- Corner upright in the welded frame of a floor-standing shaking machine of about 126 kg.
- Datum: centre of the post's lower end, height 0. A flat steel foot plate lies under it. The M16 stud of a levelling foot screws up through the plate, 5 mm inward of the post's centre on both axes, and rises inside the post to height 41 at most.
- Rails 40 mm square meet its two inward faces from height 0 to 40. One or two more meet it from 300 to 340, where the frame ends. Nothing covers the post's upper end.
- Room: the cabinet's rounded corner has an inside radius of 38.5, centred 5 mm inward of the post's centre on both axes.
- Load: 620 N downward if the machine rocks on two diagonal feet. The whole frame also sees 60 N sideways, alternating at 22.5 Hz.
- Dry indoor use.
- 1,200 a year.

The load is small: 620 N on a tube section of 294 mm² is 2 MPa. The foot stands 5 mm off centre on both axes, which adds 2 × 620 × 5 / 3,500, under 2 MPa of bending. What matters is that the frame stays stiff and welds easily. I take S235 square tube, 40 x 40 x 2, and saw it to 340. Its faces match the 40 mm rails, so every joint is a plain butt with no notching.

Between the rails 260 mm stays free. A quarter of the 60 N bends that length by 15 × 260³ / (12 × 210,000 × 70,000), under 0.002 mm. A 50 mm tube on the same centre would run into the cabinet's rounded corner; the 40 clears it by almost 5 mm. Inside, the foot's stud passes the walls with 5 mm to spare.

The only machining is a 5 mm vent hole through one wall at half height. The post doesn't need it, because its upper end stays open: leave the hole out, and the post is only sawn. With a square section and the hole in the middle, the same post fits all four corners.

CAD program (CadQuery, mm):

```python
"""Post, drawn about its middle: the brief's height 0 lies at z = -170."""

import cadquery as cq

TUBE, TUBE_WALL, TUBE_R, VENT = 40, 2, 4, 5
POST_L = 340

length = POST_L
holes = [0]
d = VENT

bore = (
    cq.Workplane("XY")
    .box(TUBE - 2 * TUBE_WALL, TUBE - 2 * TUBE_WALL, length)
    .edges("|Z")
    .fillet(TUBE_R - TUBE_WALL)
)
tube = cq.Workplane("XY").box(TUBE, TUBE, length).edges("|Z").fillet(TUBE_R).cut(bore)

drilled = (
    cq.Workplane("XZ", origin=(0, TUBE / 2, 0))
    .pushPoints([(0, z) for z in holes])
    .circle(d / 2)
    .extrude(2 * TUBE_WALL)
)

result = tube.cut(drilled)
```
